A holding magnet is driven up and down by air in a 35 mm bore, and this part carries it. Measured down from the bore's roof with the magnet raised, the glued stack of magnet and steel, 30 mm across, spans 22.6 to 39.6 mm. The stroke is 15 mm. A 1.5 mm rubber pad cushions the upper stop. At the lower stop a 1 mm rubber ring under the part lands on an annular seat 43 mm below the roof. The bore keeps its full size down to 33.4 mm. Air enters above through a hole whose lower edge is 5.5 mm below the roof, and it must not be blocked. The supply is up to 6 bar, and the magnet resists lifting with about 175 N. Sealing is by an O-ring of 2.5 mm cord and guidance by a split band 5.8 × 1.5 mm. Eight a year.

The two stops fix the length. With 1.5 mm of pad above, and 1 mm of rubber below after a 15 mm stroke, the piston is 25.5 mm long. It is turned from 6061, which is light and doesn't draw the magnet's field away from the work.

The body is 34.6 mm across, so only the band and the seal touch the bore. The band's groove is centred 12 mm above the lower face. Fully down, its lower edge is 33 mm below the roof, still inside the full bore. The seal sits above it, in a groove whose floor lies 2.2 mm from the bore, which squeezes the cord by 12%.

Above the seal the diameter drops to a 20 mm crown, 4 mm high. That leaves an open ring in front of the air hole when the piston is up, so pressure acts at once. A pocket 30.1 mm across and 4.4 mm deep centres the steel end of the stack for gluing.

CAD program (FreeCAD, mm):

```python
"""End piston. Its lower face, to which the rubber bumper is glued, lies at z = 0.

The heights named END_..._Z are for the raised piston and count up from the mouth of the bore, 51 mm below its roof. The foot that closes the housing there reaches END_SPIGOT up into the bore and END_FOOT_H down.
"""

import FreeCAD as App
import Part
from FreeCAD import Vector

MAGNET_STROKE = 15
MAGNET_GAP = 0.4  # between the lowered magnet and the closed floor of the housing under it
BACKING_PLAY = 0.1
BUMPER_T = 1
PISTON_PLAY, PISTON_EDGE = 0.4, 0.5
SEAL_DEPTH = 2.2
SEAL_GROOVE_W = 3.4
BAND_T = 1.5
BAND_GROOVE_W = 6
PAD_T = 1.5
END_BORE = 35
END_BORE_DEPTH = 51
END_SPIGOT = 8
END_FOOT_H = 5.5
END_FLOOR = 1.5
END_MAGNET_D, END_MAGNET_H, END_BACKING_H = 30, 8, 9  # lowered, it holds 175 N on 6 mm steel, through the housing's floor and the 0.3 mm by which a rubber ring round that floor stands proud; raised, 2 N
END_BAND_Z, END_SEAL_Z, END_LAND_Z, END_CROWN_D = 36, 42.5, 45.5, 20  # piston raised
END_MAGNET_Z = -END_FOOT_H + END_FLOOR + MAGNET_GAP + MAGNET_STROKE
END_PISTON_Z = END_SPIGOT + BUMPER_T + MAGNET_STROKE


def half_section(points):
    """Half the section of a round piece, from (diameter, z) corners."""
    corners = [Vector(d / 2, 0, z) for d, z in points]
    return Part.Face(Part.makePolygon(corners + corners[:1]))


def piston_outside(bore, crown_d, bottom, band, seal, land, top):
    """From the bumper's face up, and measured from it: band groove, seal groove, crown."""
    d, band_d, seal_d = bore - PISTON_PLAY, bore - 2 * BAND_T, bore - 2 * SEAL_DEPTH
    groove = lambda root, z, width: [(d, z - width / 2), (root, z - width / 2), (root, z + width / 2), (d, z + width / 2)]
    corners = [
        (d, bottom), *groove(band_d, band, BAND_GROOVE_W), *groove(seal_d, seal, SEAL_GROOVE_W),
        (d, land - PISTON_EDGE), (d - 2 * PISTON_EDGE, land), (crown_d, land), (crown_d, top),
    ]
    return [(x, z - bottom) for x, z in corners]


END_PISTON = piston_outside(END_BORE, END_CROWN_D, END_PISTON_Z, END_BAND_Z, END_SEAL_Z, END_LAND_Z, END_BORE_DEPTH - PAD_T)
END_SEAT = END_MAGNET_Z + END_MAGNET_H + END_BACKING_H - END_PISTON_Z
outside = END_PISTON
magnet_d = END_MAGNET_D
seat = END_SEAT

seat_d = magnet_d + BACKING_PLAY
section = half_section([(0, seat), (seat_d, seat), (seat_d, 0), *outside, (0, outside[-1][1])])
piston = section.revolve(Vector(0, 0, 0), Vector(0, 0, 1), 360)

result = piston
Part.show(result)
```
